The user of a toy quadcopter swaps its battery by hand, and this open-topped box holds the cell. Measure from the rear tip of its underside. It takes a 9 × 18 × 30 mm pouch that may swell by 1 mm and whose front 3 mm are only a 0.3 mm thick seal, level with its top, an upright protection board, 18.6 × 8.4 × 1.6 mm, and in its front end a socket centred 7 mm up, which a 5.8 × 3.8 mm plug shroud must reach. A cover closes it. The craft's bay is 21.9 mm wide and 12.2 mm high, has stops 36.7 mm from the tip that leave 15 mm free between them, and rails 10.1 mm apart below. Rails and floor end 7 mm from the tip, and between the rails the floor is open to a fingertip from 16.7 mm back. Between the rails a sprung tooth, 31.9 mm from the tip, reaches to 0.95 mm below the underside. The battery must stay in during a flip and come out with less than 12 N. The cell warms in use. Yearly number: 200,000.

Moulded ABS is stiff in thin walls and can be welded to a cover. The box is 21.5 mm wide, for 0.2 mm of play on each side, and 39 mm long. Walls are 1 mm, and 1.2 mm at the front, where the shoulders meet the stops.

A raised guide, 9.7 mm wide, runs between the rails. On it a 0.7 mm bump passes the tooth with a 2 mm ramp going in and a 0.6 mm one coming out, so it enters more easily than it leaves. A lip under the rounded rear end gives a fingertip its hold.

Inside, two ribs and the shoulders hold the protection board upright, and the same ribs stop the cell. The rim at 11 mm leaves the cell its 1 mm to swell. Slanted slots and edge notches let heat out. Core and cavity meet in them, and the plug's opening runs up to the rim, so the mould needs no side cores.

CAD program (FreeCAD, mm):

```python
"""Battery case. Its origin is the tip of the cap, on the underside."""

import math
import FreeCAD as App
import Part
from FreeCAD import Vector

SKIN = 1
DRAFT, SHUT_OFF = 1, 3  # degrees; the second where steel shuts on steel
PACK_W, PACK_H, PACK_L, PACK_WALL = 21.5, 12, 39, 1
PACK_RIM_Z = PACK_H - SKIN
CAP_R, CAP_L, CAP_LIP, CAP_BEVEL = 13.7, 6.7, 2.9, 2.1
PACK_NOSE_W, PACK_NOSE_L = 13.8, 2.3
PACK_END_T = 1.2  # the walls of the nose and shoulders, which meet the bay's stops, and of the lip that is pulled
LEAD_IN, NOSE_LEAD = 30, 0.6  # degrees of the ramps that guide the module in, and their height on its nose
GUIDE_W, GUIDE_H = 9.7, 0.8
VENT_COUNT, VENT_PITCH, VENT_W, VENT_L, VENT_AT = 5, 4.5, 1.3, 4.6, (6.7, 13.3)
NOTCH_COUNT, NOTCH_W, NOTCH_DEPTH, NOTCH_H, NOTCH_AT = 6, 2, 1.3, 2.4, 9.5
ARROW_FROM, ARROW_TO, ARROW_W, ARROW_HEAD = 10.3, 20, 1.1, 2.4
DIMPLE_AT, DIMPLE_D, DIMPLE_H = 22.9, 1.2, 0.15
TONGUE_W, TONGUE_FROM, TONGUE_TO, TONGUE_SLIT = 5.9, 29.6, 35.3, 0.6  # fast at both ends, and too short to give the whole catch: the bay's sprung tooth gives way
BUMP_W, BUMP_H, BUMP_TO = 4.8, 0.7, 35.1
BUMP_LEAD, BUMP_FLAT, BUMP_L = 2, 0.7, 3.3  # a gentle ramp going in, a steeper one coming out
PCM_T, PCM_W, PCM_H, PCM_Z = 1.6, 18.6, 8.4, 1.1  # protection board under tape, upright under the pouch's seal
PCM_AT = PACK_L - PACK_NOSE_L - PACK_END_T - 0.1 - PCM_T
PCM_PLAY, PCM_RIB_T = 0.35, 1.1  # room behind the board, so that the thickest one drops to the floor of its drafted slot; the ribs there
CONTACT_Z = 7
SOCKET_W = 4.4
SOCKET_H = 2.4
SHROUD_T, SHROUD_PLAY, SHROUD_ROOM = 0.65, 0.05, 0.3  # its wall, its play on the socket, and the room round it in the module's nose
SHROUD_W, SHROUD_H = (size + 2 * (SHROUD_PLAY + SHROUD_T) for size in (SOCKET_W, SOCKET_H))


def lean(height, angle=DRAFT):
    """What a drafted wall gains over that height."""
    return height * math.tan(math.radians(angle))


def rounded(corners, z):
    """The edges along right-angled corners (x, y, radius) at that height, from the first to the last."""
    points = [Vector(x, y, z) for x, y, r in corners]
    edges = []
    start = points[0]
    for i in range(1, len(points) - 1):
        corner, r = points[i], corners[i][2]
        if r == 0:
            edges.append(Part.LineSegment(start, corner).toShape())
            start = corner
            continue
        u = (points[i - 1] - corner).normalize()
        v = (points[i + 1] - corner).normalize()
        first, last = corner + u * r, corner + v * r
        middle = corner + (u + v) * (r * (1 - math.sqrt(0.5)))
        edges.append(Part.LineSegment(start, first).toShape())
        edges.append(Part.Arc(first, middle, last).toShape())
        start = last
    edges.append(Part.LineSegment(start, points[-1]).toShape())
    return edges


def prism(points, width):
    """An outline on the YZ plane, extruded evenly to both sides."""
    corners = [Vector(-width / 2, y, z) for y, z in points]
    return Part.Face(Part.makePolygon(corners + corners[:1])).extrude(Vector(width, 0, 0))


def rib(x0, x1, y0, y1, top, depth, angle=DRAFT / 2):
    """A drafted block with that top face; a negative depth makes it hang from above."""
    x0, x1 = min(x0, x1), max(x0, x1)
    grow = lean(abs(depth), angle)
    sections = []
    for z, more in ((top, 0), (top - depth, grow)):
        corners = [
            Vector(x0 - more, y0 - more, z),
            Vector(x1 + more, y0 - more, z),
            Vector(x1 + more, y1 + more, z),
            Vector(x0 - more, y1 + more, z),
        ]
        sections.append(Part.makePolygon(corners + corners[:1]))
    return Part.makeLoft(sections, True, True)


def pack_outline(inset, z):
    """The battery module's plan at that height, that far inside its skin."""
    front = inset * PACK_END_T / PACK_WALL
    half, nose = PACK_W / 2 - inset, PACK_NOSE_W / 2 - front
    cap = -CAP_R + math.sqrt((CAP_R - inset) ** 2 - half ** 2)
    shoulder, tip = front + PACK_NOSE_L - PACK_L, front - PACK_L
    r = 1.5 - inset
    edges = rounded([
        (half, cap, 0),
        (half, shoulder, r),
        (nose, shoulder, 0),
        (nose, tip, r),
        (-nose, tip, r),
        (-nose, shoulder, 0),
        (-half, shoulder, r),
        (-half, cap, 0),
    ], z)
    edges.append(Part.Arc(Vector(-half, cap, z), Vector(0, -inset, z), Vector(half, cap, z)).toShape())
    return Part.Wire(edges)


def pack_body(inset, low, high):
    """The module between two heights, drafted from the rim down."""
    return Part.makeLoft([pack_outline(inset + lean(PACK_RIM_Z - z, DRAFT / 2), z) for z in (low, high)], True, True)


def cap_lip(inset):
    """The crescent under the cap, by which a finger pulls the module."""
    cone = Part.makeCone(CAP_R - CAP_BEVEL - inset * 0.6, CAP_R - 0.2 - inset, CAP_LIP, Vector(0, -CAP_R, inset - CAP_LIP))
    width = PACK_W - 0.4 - 2 * inset
    return cone.common(Part.makeBox(width, CAP_R, 4 * CAP_LIP, Vector(-width / 2, -CAP_L + inset, -2 * CAP_LIP)))


def pack_guide(inset):
    half = GUIDE_W / 2 - inset
    back, front = -CAP_L - inset, -PACK_L + 0.15 + inset
    plan = rounded([
        (half, back, 0),
        (half, front, 2 - inset),
        (-half, front, 2 - inset),
        (-half, back, 0),
        (half, back, 0),
    ], inset - GUIDE_H)
    return Part.Face(Part.Wire(plan)).extrude(Vector(0, 0, GUIDE_H + PACK_WALL))


def pack_notches():
    """Vents in the two lower edges."""
    notches = []
    for side in (-1, 1):
        outer = side * (PACK_W / 2 + NOTCH_DEPTH)
        for k in range(NOTCH_COUNT):
            y = -NOTCH_AT - k * VENT_PITCH
            sections = []
            for z, more in ((NOTCH_H, 0), (-GUIDE_H, lean(NOTCH_H + GUIDE_H, SHUT_OFF))):
                inner = side * (PACK_W / 2 - NOTCH_DEPTH - more)
                half = NOTCH_W / 2 + more
                sections.append(Part.Wire(rounded([
                    (outer, y - half, 0),
                    (inner, y - half, 0.25 + more),
                    (inner, y + half, 0.25 + more),
                    (outer, y + half, 0),
                    (outer, y - half, 0),
                ], z)))
            notches.append(Part.makeLoft(sections, True, True))
    return notches


def socket_notch():
    """The opening in the nose, through which the plug's shroud reaches the socket."""
    half, sill = SHROUD_W / 2 + SHROUD_ROOM, CONTACT_Z - SHROUD_H / 2 - SHROUD_ROOM
    return rib(-half, half, -PACK_L - 1, -PACK_L + 2, sill, sill - PACK_H, SHUT_OFF)


def nose_ramp(y, z, way):
    """What a lead-in takes off a front edge at that place, below (-1) or above (1)."""
    run = NOSE_LEAD / lean(1, LEAD_IN)
    return prism([(y - run, z - 2 * way * NOSE_LEAD), (y + 1.1 * run, z + 0.1 * way * NOSE_LEAD), (y - run, z + 0.1 * way * NOSE_LEAD)], 2 * PACK_W)


def slot(x, y, length, width, angle):
    """A slot through the floor, round at both ends."""
    r = width / 2
    a = length / 2 - r
    face = Part.Face(Part.Wire([
        Part.LineSegment(Vector(-a, -r, 0), Vector(a, -r, 0)).toShape(),
        Part.Arc(Vector(a, -r, 0), Vector(a + r, 0, 0), Vector(a, r, 0)).toShape(),
        Part.LineSegment(Vector(a, r, 0), Vector(-a, r, 0)).toShape(),
        Part.Arc(Vector(-a, r, 0), Vector(-a - r, 0, 0), Vector(-a, -r, 0)).toShape(),
    ]))
    face.Placement = App.Placement(Vector(x, y, PACK_WALL), App.Rotation(Vector(0, 0, 1), angle))
    return face.extrude(Vector(0, 0, -3))


rim, floor = PACK_RIM_Z, -GUIDE_H
case = pack_body(0, 0, rim)
case = case.cut(nose_ramp(-PACK_L, 0, -1))
case = case.fuse([cap_lip(0), pack_guide(0)]).removeSplitter()
case = case.cut(nose_ramp(-PACK_L, floor, -1))
case = case.cut([pack_body(PACK_WALL, PACK_WALL, rim), cap_lip(PACK_END_T), pack_guide(SKIN + DIMPLE_H)]).removeSplitter()

added = []
for side in (-1, 1):  # the protection board lies between these and the shoulders, and they stop the cell
    added.append(rib(side * (PCM_W / 2 - 2), side * (PACK_W / 2 - 0.5), -PCM_AT + PCM_PLAY, -PCM_AT + PCM_PLAY + PCM_RIB_T, PCM_Z + PCM_H - 0.5, PCM_H))
bump = [(BUMP_L, 0.1), (BUMP_L, 0), (BUMP_LEAD + BUMP_FLAT, -BUMP_H), (BUMP_LEAD, -BUMP_H), (0, 0), (0, 0.1)]
added.append(prism([(y - BUMP_TO, floor + z) for y, z in bump], BUMP_W))
case = case.fuse(added).removeSplitter()

openings = []
for side in (-1, 1):
    x = side * (TONGUE_W + TONGUE_SLIT) / 2 - TONGUE_SLIT / 2
    openings.append(Part.makeBox(TONGUE_SLIT, TONGUE_TO - TONGUE_FROM, 3, Vector(x, -TONGUE_TO, PACK_WALL - 3)))
openings.append(slot(0, -(ARROW_FROM + ARROW_TO - ARROW_W) / 2, ARROW_TO - ARROW_FROM - ARROW_W, ARROW_W, 90))
head = [
    Vector(0, -ARROW_TO, PACK_WALL),
    Vector(ARROW_HEAD / 2, ARROW_HEAD - ARROW_TO, PACK_WALL),
    Vector(-ARROW_HEAD / 2, ARROW_HEAD - ARROW_TO, PACK_WALL),
]
openings.append(Part.Face(Part.makePolygon(head + head[:1])).extrude(Vector(0, 0, -3)))
for side in (-1, 1):
    for k in range(VENT_COUNT):
        openings.append(slot(side * VENT_AT[0], -VENT_AT[1] - k * VENT_PITCH, VENT_L, VENT_W, side * 50))
case = case.cut(openings)
case = case.cut(pack_notches() + [socket_notch()])
case = case.cut(Part.makeCylinder(DIMPLE_D / 2, DIMPLE_H, Vector(0, -DIMPLE_AT, floor)))

result = case.removeSplitter()
Part.show(result)
```
